In the steering gear of a delivery vehicle, a round toothed rack of 19.95 mm diameter slides 36 mm each way through a housing. At each end it needs a guide in a 28 mm bore, where 17 mm of wall is available. The housing is aluminium, 3 mm thick above and below that bore, whose mouth is chamfered to 29 mm. The teeth are cut into one side of the rack, down to 6.6 mm from its axis, and they pass through the guide. The pinion pushes the rack away from its teeth with up to 400 N. Outside the housing, a rubber bellows with a 30 mm cuff, 7 mm wide, must be clipped on, and air has to pass between the two bellows as they fold. We build 50 gears a year, with two guides each.

The load is small and the motion slow, so a plain bush of phosphor bronze will do, turned from bar. Its body is 28.08 mm in diameter for a press fit and 13 mm long, inside the 17 mm wall. A collar of 30 mm diameter and 7 mm length stops it at the housing's face, and carries the bellows' cuff. A chamfer of 0.48 mm on the collar's inner edge would leave a flat of only 29.04 mm diameter, which overlaps the face round the 29 mm mouth by 0.02 mm a side. So that edge is left nearly sharp, broken by 0.1 mm at most, which gives a seat 0.4 mm wide.

The bore is 20.06 mm. Pressing in closes it by about 0.02 mm, which leaves some 0.09 mm of play on the rack.

Teeth would scrape a full bore. I therefore cut a hollow of 17 mm diameter, set 3 mm toward the teeth, along the whole length. It starts 6.2 mm from the axis, so the teeth run free in it, and it is also the air's way between the bellows. About 257 degrees of bore remain, including the side that the pinion pushes against.

CAD program (build123d, mm):

```python
"""Rack bush. z outward from the housing's face; the rack's teeth lie toward +x."""

import math
from build123d import *

BASE = (Align.CENTER, Align.CENTER, Align.MIN)
LEAD_IN = 0.5
EDGE_BREAK = 0.1  # at most, on the collar's inner edge, which seats on the housing's face round a mouth of 29
RACK_D = 20
RACK_BUSH, BOOT_SEAT = (28, 13), (30, 7)  # diameter and length in the housing, and of the collar that carries the boot
TOOTH_RELIEF = 17, 3  # diameter and offset of the hollow in each bush, in which the teeth pass untouched and the air goes from boot to boot
RACK_BUSH_OUTSIDE, RACK_BUSH_BORE = (-RACK_BUSH[1], [(RACK_BUSH[0] + 0.08, 0), BOOT_SEAT]), (-RACK_BUSH[1], [(RACK_D + 0.06, BOOT_SEAT[1])])  # pressing in closes the bore by 0.02


def disc(d, low, high, x=0, y=0, mode=Mode.ADD):
    with Locations((x, y, low)):
        Cylinder(d / 2, high - low, align=BASE, mode=mode)


def turned(points, mode=Mode.ADD):
    """Revolves an outline of (radius, z) about z."""
    with BuildSketch(Plane.XZ) as outline:
        Polygon(*points, align=None)
    revolve(outline.sketch, Axis.Z, mode=mode)


def contour(start, steps, inside=False, blind=False):
    """The (radius, z) line of a stepped shaft or bore, with a lead-in at each open end; a shoulder's edge is only broken."""
    way = -1 if inside else 1
    radii = [-way * math.inf, *(d / 2 for d, _ in steps), way * math.inf if blind else -way * math.inf]
    line = []
    for k, (d, end) in enumerate(steps, 1):
        r = d / 2
        first, last = (min(LEAD_IN if math.isinf(other) else EDGE_BREAK, way * (r - other) / 2) for other in (radii[k - 1], radii[k + 1]))
        line += [(r - way * first, start), (r, start + first)] if first > 0 else [(r, start)]
        line += [(r, end - last), (r - way * last, end)] if last > 0 else [(r, end)]
        start = end
    return line


def shaft(outside, bore=None):
    """A turned blank from its steps."""
    line = contour(*outside)
    turned([(0, line[0][1]), *line, (0, line[-1][1])])
    if bore:
        hollow = contour(*bore, inside=True, blind=bore[1][-1][1] < line[-1][1])
        turned([(0, hollow[0][1]), *hollow, (0, hollow[-1][1])], Mode.SUBTRACT)


with BuildPart() as bush:
    shaft(RACK_BUSH_OUTSIDE, RACK_BUSH_BORE)
    disc(TOOTH_RELIEF[0], -RACK_BUSH[1], BOOT_SEAT[1], TOOTH_RELIEF[1], mode=Mode.SUBTRACT)

result = bush.part
```
